Operators watch the wafer through a round glass in the spin coater's lid. This part holds the glass in from below. Origin: window centre on the lid's underside, y to the rear.

- Glass: 263 mm in diameter, 5 mm thick, between two sponge gaskets of 3 mm, each to be squeezed by 1 mm.
- Lid: aluminium, 12 mm thick. The recess for glass and gaskets is 264 mm in diameter and 9 mm deep. The view is 250 mm across and must stay free.
- Air vent: at x = 100, y = -105. Its plastic end is 14.6 mm in diameter and hangs 2.8 mm below the lid.
- Rinsing port: 10 mm bore at x = 29, y = 151, to stay open.
- Below: a splash ring, 14 mm under the lid.
- Resist and solvents reach it.
- The glass must be replaceable.
- 60 a year.

Squeezed, the stack measures 2 + 5 + 2 = 9 mm, as deep as the recess. A flat ring screwed against the lid therefore sets the squeeze by itself, and nobody can overtighten the glass.

It is laser-cut from 4 mm 6061 sheet and anodised black. The bore of 250 mm keeps the view free and reaches 6.5 mm under the glass. The outside of 294 mm gives 15 mm of seat on the lid, yet ends 1.8 mm short of the rinsing port's bore.

Eight countersunk M4 screws on a 277 mm circle hold it, outside the recess. Their heads take 2.2 mm of the thickness. They come out again when a glass has to be changed.

One vent hangs in the ring's way. A round notch of 8 mm radius clears it by 0.7 mm and leaves 12 mm of ring beside it. The notch falls about midway between two screws.

The model, in OpenSCAD:

```openscad
// Window ring. z = 0 is its underside, 4 mm below the lid's; its top, at z = 4, bears on the lid.

$fn = 96;

WINDOW_D = 250;
WINDOW_Y = -75;  // from the axis of the lid
WINDOW_RING_D = 294;
WINDOW_RING_T = 4;
WINDOW_BOLTS = 277;
VENT_MIDDLE = 72;
VENT_PAIRS = [[228, 58], [218, 87], [206, 133]];  // radius, and angle either side of the middle
VENT_SHANK = 14;
SCREW = 4;
CLEAR = 4.5;
SUNK_HEAD = 2.24;  // ISO 10642, times the thread
eps = 0.01;

function polar(radius, angle) = radius * [cos(angle), sin(angle)];

// Countersunk hole with its head at z = 0, going up.
module countersunk(d, depth) {
    head = SUNK_HEAD * d / 2;
    hole = CLEAR / 2;
    translate([0, 0, -eps]) {
        cylinder(h = head - hole + eps, r1 = head + eps, r2 = hole);
        cylinder(h = depth + 2 * eps, r = hole);
    }
}

module plan() {
    difference() {
        offset(r = 3) offset(delta = -3)
            difference() {
                circle(d = WINDOW_RING_D, $fn = 360);
                for (vent = VENT_PAIRS, side = [-1, 1])
                    translate(polar(vent[0], VENT_MIDDLE + side * vent[1]) - [0, WINDOW_Y])
                        circle(VENT_SHANK / 2 + 1);  // round the nearest vent
            }
        circle(d = WINDOW_D, $fn = 360);
    }
}

difference() {
    linear_extrude(WINDOW_RING_T) plan();
    for (k = [0:7])
        translate(polar(WINDOW_BOLTS / 2, (k + 0.5) * 45))
            countersunk(SCREW, WINDOW_RING_T);
}
```
